The visible front of a bioreactor controller covers a flat steel plate, 250 × 500 mm, and may stand up to 30 mm off it. From the middle of the bottom edge it holds a touch panel (cut-out 192 × 138 mm, 0.65 kg) at (0, 414), a 19 mm button at (35, 303), three pumps at x −59, heights 61, 146 and 231, facing 5° left towards the vessel, and a flowmeter with its base at (92, 140), facing 10° right. Each pump motor has a 12 mm boss and three M3 screws on a 15.5 mm radius, centred 7 mm to its left, and reacts with 0.35 N m; the meter has two 14 mm air fittings, 14.5 and 114 mm above its base, and two M3 screws. It is wiped with ethanol; 150 a year.

At 150 a year an injection mould for half a metre of panel would not pay. Vacuum forming needs only a one-sided tool, so the shape follows its rules: an open shell 24 mm deep, 3° of draft on the sides, 6 mm outside radii and a 3.2 mm wall. ABS forms easily and takes paint.

The tilted seats are two shallow scoops in the flat face. One floor falls 5° to the left for the pumps, the other 10° to the right for the flowmeter. Each ends in an arch whose shoulder slopes at 25°, so the sheet releases and is not stretched over a sharp step. The screen and button keep the flat face above and between them.

Openings are routed or drilled after forming, which puts them where the bought parts need them: 12.5 mm for the pump bosses, 15 mm for the air fittings and 3.4 mm for the M3 screws.

The part in CadQuery (millimetres):

```python
"""Fascia."""

from math import cos, radians, sin, tan
import cadquery as cq

TOWER_W = 250
TOWER_H = 500
FASCIA_D, FASCIA_WALL, FASCIA_DRAFT, FASCIA_R = 24, 3.2, 3, 6
SCOOPS, SHOULDER = [(9, -5, (-125, 11), 305), (62, 10, (140, 206), 111)], 25  # crease, slope, centre and radius of the arch
SCREEN_Y = 414
SCREEN_CUT = (192, 138)
BUTTON_AT = (35, 303)
BUTTON_HOLE = 19.5
PUMP_X, PUMP_Y, METER_AT = -59, (231, 146, 61), (92, 140)
GEAR_BOSS = 12.5
GEAR_OFF = 7
GEAR_SCREWS = [(15.5 * cos(radians(a)) - GEAR_OFF, 15.5 * sin(radians(a))) for a in (60, 180, 300)]
METER_H = 95
VALVE_Y = 14.5
OUTLET_Y = 19
FITTING_HOLE = 15
METER_SCREWS = [(-7.5, 4.5), (7.5, METER_H + 7)]


def on_slope(scoop, x, y):
    """A place on the floor of one of the fascia's scoops."""
    crease, slope = scoop[:2]
    return (
        cq.Workplane("XY", origin=(crease, y, FASCIA_D))
        .transformed(rotate=(0, slope, 0))
        .center(x - crease, 0)
    )


PUMP_SEATS, METER_SEAT = [on_slope(SCOOPS[0], PUMP_X, y) for y in PUMP_Y], on_slope(SCOOPS[1], *METER_AT)
METER_PORTS = [(0, VALVE_Y), (0, METER_H + OUTLET_Y)]
FASCIA_HOLES = [
    (cq.Workplane("XY", origin=(*BUTTON_AT, FASCIA_D)), [(0, 0)], BUTTON_HOLE),
    *[(seat, [(0, 0)], GEAR_BOSS) for seat in PUMP_SEATS],
    *[(seat, GEAR_SCREWS, 3.4) for seat in PUMP_SEATS],
    (METER_SEAT, METER_PORTS, FITTING_HOLE),
    (METER_SEAT, METER_SCREWS, 3.4),
]


def drilled(place, points, d, depth):
    """Holes that run down from each place."""
    return place.pushPoints(points).circle(d / 2).extrude(-depth)


def fascia_form(inset, below=0):
    """The solid under the fascia's face, or under a skin inset from it; it may run on below the rim."""
    face, draft = FASCIA_D - inset, tan(radians(FASCIA_DRAFT))
    form = (
        cq.Workplane("XY", origin=(0, TOWER_H / 2, -below))
        .rect(TOWER_W + 2 * (below * draft - inset), TOWER_H + 2 * (below * draft - inset))
        .extrude(face + below, taper=FASCIA_DRAFT)
    )
    for scoop in SCOOPS:
        crease, _, centre, arch = scoop
        radius, flare = arch + inset / sin(radians(SHOULDER)), FASCIA_D / tan(radians(SHOULDER))
        cone = (
            cq.Workplane(obj=cq.Solid.makeCone(radius - flare, radius + flare, 2 * FASCIA_D))
            .rotate((0, 0, 0), (0, 0, 1), -90)
            .translate((*centre, 0))
        )
        above_floor = (
            on_slope(scoop, crease, 0)
            .workplane(offset=-inset)
            .rect(4 * TOWER_H, 4 * TOWER_H)
            .extrude(TOWER_H)
        )
        form = form.cut(cone.intersect(above_floor))
    return (
        form.faces()
        .filter(lambda f: abs(f.normalAt().z) < 0.1)
        .edges()
        .filter(lambda e: e.Center().z > 0.1 - below)
        .fillet(FASCIA_R - inset)
    )


outside, inside = fascia_form(0), fascia_form(FASCIA_WALL, 1)
screen = (
    cq.Workplane("XY", origin=(0, SCREEN_Y, 0))
    .rect(*SCREEN_CUT)
    .extrude(FASCIA_D)
    .edges("|Z")
    .fillet(4)
)
fascia = outside.cut(inside).cut(screen)
for place, points, d in FASCIA_HOLES:
    fascia = fascia.cut(drilled(place.workplane(offset=1), points, d, FASCIA_WALL + 2))

result = fascia
```
